Each suction cup on a robot's gripper hangs from a threaded stem, and a spacer holds the stem's collar away from the gripper's underside.

Requirements, measured from that underside:

- The collar, 24 mm across, must stand 12 mm off.
- The stem's G1/8 thread, 9.73 mm across, passes through the middle.
- The stem is screwed into the gripper and clamps the spacer. Air flows inside the stem, so the spacer needn't seal.
- With a 2 kg pack held on edge, the stems lying level, each of the four cups is pushed sideways by 5 N at its lip, 29.5 mm from the underside.
- It hangs at the far end of the arm, so low mass counts.
- Indoors, touched by hands and packs.
- 6,000 a year.

Sideways force is what sizes this spacer. At the underside 5 N × 29.5 mm makes 0.15 N m, which the thread alone would take over a radius of less than 5 mm. A broad foot steadies the stem, so I make the sleeve 22 mm across, just inside the 24 mm collar. At an 11 mm radius the moment is only about 13 N at the edge.

The bore is 10 mm, which clears the thread by 0.14 mm all round and keeps the sleeve central. Its length is the required 12 mm.

Acetal is enough for such loads, weighs about half as much as aluminium and needs no finish where hands touch it. The sleeve is turned from bar and parted off, with the bore drilled in the same chucking. All edges are chamfered: 0.5 mm outside for the hands, 0.3 mm in the bore so that the thread starts easily.

CAD program (build123d, mm):

```python
"""Cup sleeve."""

import math
from functools import cache
from build123d import *

LEAD_IN = 0.3
SLEEVE_D = 22
SLEEVE_L = 12
DRILL_POINT = math.tan(math.radians(20))


def bevelled(points):
    """An outline in which a corner with a third number is chamfered by that much."""
    out = []
    for before, p, after in zip(points[-1:] + points, points, points[1:] + points[:1]):
        for q in (before, after) if len(p) > 2 else ():
            share = p[2] / math.dist(p[:2], q[:2])
            out.append((p[0] + (q[0] - p[0]) * share, p[1] + (q[1] - p[1]) * share))
        out += [p] if len(p) == 2 else []
    return out


def half_section(points):
    """The face of a turned piece beside its axis, from (radius, z)."""
    return Face(Wire.make_polygon([(r, 0, z) for r, z in bevelled(list(points))]))


def cutters(holes):
    """The room that each hole takes."""
    out = []
    for h in holes:
        r, core, end = h.d / 2, h.drill / 2, h.depth + 0.3 * h.through
        if h.head:
            mouth = [(h.head[0] / 2, -0.3), (h.head[0] / 2, h.head[1]), (r, h.head[1])]
        else:
            mouth = [(h.sink / 2 + 0.8, -0.8), (r, h.sink / 2 - r)] if h.sink else [(r, -0.3)]
        floor = [(r, end), (0, end)] if h.through else [(core, end), (0, end + core * DRILL_POINT)]
        runout = [(r, h.thread), (core, h.thread)] if h.thread and not h.through else []
        face = half_section([(0, mouth[0][1]), *mouth, *runout, *floor])
        out.append(Plane(h.at, z_dir=h.along).location * Solid.revolve(face, 360, Axis.Z))
    return out


def turned(profile, holes=()):
    """A piece that is one revolve and its holes."""
    with BuildPart() as piece:
        revolve(half_section(profile), Axis.Z)
        if holes:
            add(cutters(holes), mode=Mode.SUBTRACT)
    return piece.part


def cup_sleeve_profile():
    return [(5, SLEEVE_L, LEAD_IN), (SLEEVE_D / 2, SLEEVE_L, 0.5), (SLEEVE_D / 2, 0, 0.5), (5, 0, LEAD_IN)]


@cache
def make_cup_sleeve():
    return turned(cup_sleeve_profile())


result = make_cup_sleeve()
```
